- Bracket that a robot's roll servo turns; 3,000 a year, dry indoor use.
- Datum: the joint axis at the servo's mid-height.
- Servo hubs: 8.5 mm across, 1.5 mm high, standing outward from faces 22.5 mm each side of the datum. Each face has four M2 holes at 90° on a 14 mm circle, one pointing at the mating face. The bracket must slide on with both hubs fitted.
- The servo's nose sweeps a 12.1 mm radius.
- Mating face: parallel to the axis, at most 20 mm away. It meets either a bracket with four countersunk M2 screws on a 12 mm square, or another servo's horn with the same hub and circle, whose centre screw stands 2.4 mm above the hub.
- Load: 0.9 N m at stall, entering through one hub only.

Sliding over two fitted hubs means a U with open notches. I fold it from 1.5 mm 5052-H32, 20 mm wide, so its legs are flush with the hubs. The notches are 8.8 mm wide and end in rounded ears 2.8 mm past the axis.

The web's outside lies 18 mm from the axis. When the web sits on a horn, the centre screw's head reaches in to 14.1 mm, which leaves 2 mm to the sweeping nose.

One web serves both mates. It has a centre hole for the hub, four clearance holes on the 14 mm circle, and four M2 threads on the 12 mm square. The threads are drilled and tapped in a jig after folding, so that they register with the legs. Each leg has five holes round its notch; the two at 45° are spare.

Stall torque twists the web. At the weakest section outside the hub hole, where three screw holes leave 14.4 mm, that is 900 / 10.8 = 83 MPa in shear, against roughly 110 MPa at yield.

The part in build123d (millimetres):

```python
"""Short fork. On every roll axis; its web is tapped for a pitch fork, and has holes for the shoulder's horn."""

from math import cos, radians, sin, tan
from build123d import *

X = Vector(1, 0, 0)
Z = Vector(0, 0, 1)
BOTH = (-1, 1)
SHEET, BEND_R = 1.5, 1.5
BEND = SHEET + BEND_R
M2 = 2.0
M2_CLEAR = 2.3
FORK_W = 20.0
FORK_OUT = 24.0
SHORT_FORK = 18.0
NOTCH_D = 8.8
WEB_PITCH = 12.0  # square of countersunk screws that centre and clock a web on its mate
HORN_PCD = 14.0


def outline(*corners):
    """A face through corners (x, y) or (x, y, radius)."""
    points = [Vector(c[:2]) for c in corners]
    rounds = []
    for corner, point, before, after in zip(corners, points, points[-1:] + points[:-1], points[1:] + points[:1]):
        a, b, radius = (before - point).normalized(), (after - point).normalized(), corner[2] if corner[2:] else 0
        half = radians(a.get_angle(b)) / 2
        crest = point + (a + b).normalized() * (radius / sin(half) - radius) if radius else None
        rounds.append((point + a * (radius / tan(half)), crest, point + b * (radius / tan(half))))
    edges = []
    for (start, crest, end), (onward, _, _) in zip(rounds, rounds[1:] + rounds[:1]):
        if crest is not None:
            edges.append(Edge.make_three_point_arc(start, crest, end))
        if (onward - end).length > 1e-6:
            edges.append(Edge.make_line(end, onward))
    face = Face(Wire(edges))
    return face if face.normal_at().Z > 0 else outline(*corners[::-1])


def mirrored(*half):
    """The corners of a right half, followed by those of the left half."""
    return [*half, *((-c[0], *c[1:]) for c in half[::-1] if c[0])]


def ring(*angles):
    """Places on the horn's hole circle."""
    return [(HORN_PCD / 2 * cos(radians(a)), HORN_PCD / 2 * sin(radians(a))) for a in angles]


ALONG = ring(0, 180)
ACROSS = ring(90, 270)
WEB_SCREWS = [(sx * WEB_PITCH / 2, sy * WEB_PITCH / 2) for sx in BOTH for sy in BOTH]


def plate(plane, *corners, thickness=SHEET):
    """A flat of sheet on the plane."""
    extrude(plane * outline(*corners), thickness, dir=plane.z_dir)


def fold(plane, a, b, angle=90, thickness=SHEET, radius=BEND_R):
    """A bend along the edge a-b, which has the sheet on its right; gives the plane of the flange beyond it."""
    start, end = plane.from_local_coords(a), plane.from_local_coords(b)
    edge = Plane((start + end) / 2, x_dir=end - start, z_dir=plane.z_dir)
    centre = thickness + radius if angle > 0 else -radius
    section = edge.location * Pos(0, 0, thickness / 2) * Face.make_rect((end - start).length, thickness, Plane.XZ)
    revolve(section, Axis(edge.origin + edge.z_dir * centre, edge.x_dir * angle), abs(angle))
    return Plane(edge.location * Pos(0, 0, centre) * Rot(angle, 0, 0) * Pos(0, 0, -centre))


def holes(plane, places, d, depth=SHEET):
    with BuildSketch(plane) as sketch:
        with Locations(*places):
            Circle(d / 2)
    extrude(sketch.sketch, depth, dir=plane.z_dir, mode=Mode.SUBTRACT)


def web_plane(reach):
    """The outside of a fork's web; z points into the fork."""
    return Plane((reach, 0, 0), x_dir=Z, z_dir=-X)


def fork(reach):
    """A U whose notched legs slide over the hubs of horn and idler; its web lies reach from the axis."""
    web = web_plane(reach)
    half, axis, notch = FORK_W / 2, reach - BEND, NOTCH_D / 2
    ear = (half - notch) / 2
    with BuildPart() as part:
        plate(web, *mirrored((FORK_OUT - BEND, -half), (FORK_OUT - BEND, half)))
        for s in BOTH:
            leg = fold(web, (s * (FORK_OUT - BEND), s * half), (s * (FORK_OUT - BEND), -s * half))
            plate(leg, *mirrored((half, 0), (half, axis + ear, ear), (notch, axis + ear, ear), (notch, axis - notch, notch)))
            holes(leg, [(y, axis - x) for x, y in ring(-90, -45, 0, 45, 90)], M2_CLEAR)
        holes(web, [(0, 0)], NOTCH_D)
    return part.part


with BuildPart() as part:
    add(fork(SHORT_FORK))
    holes(web_plane(SHORT_FORK), ALONG + ACROSS, M2_CLEAR)
    holes(web_plane(SHORT_FORK), WEB_SCREWS, M2)

result = part.part
```
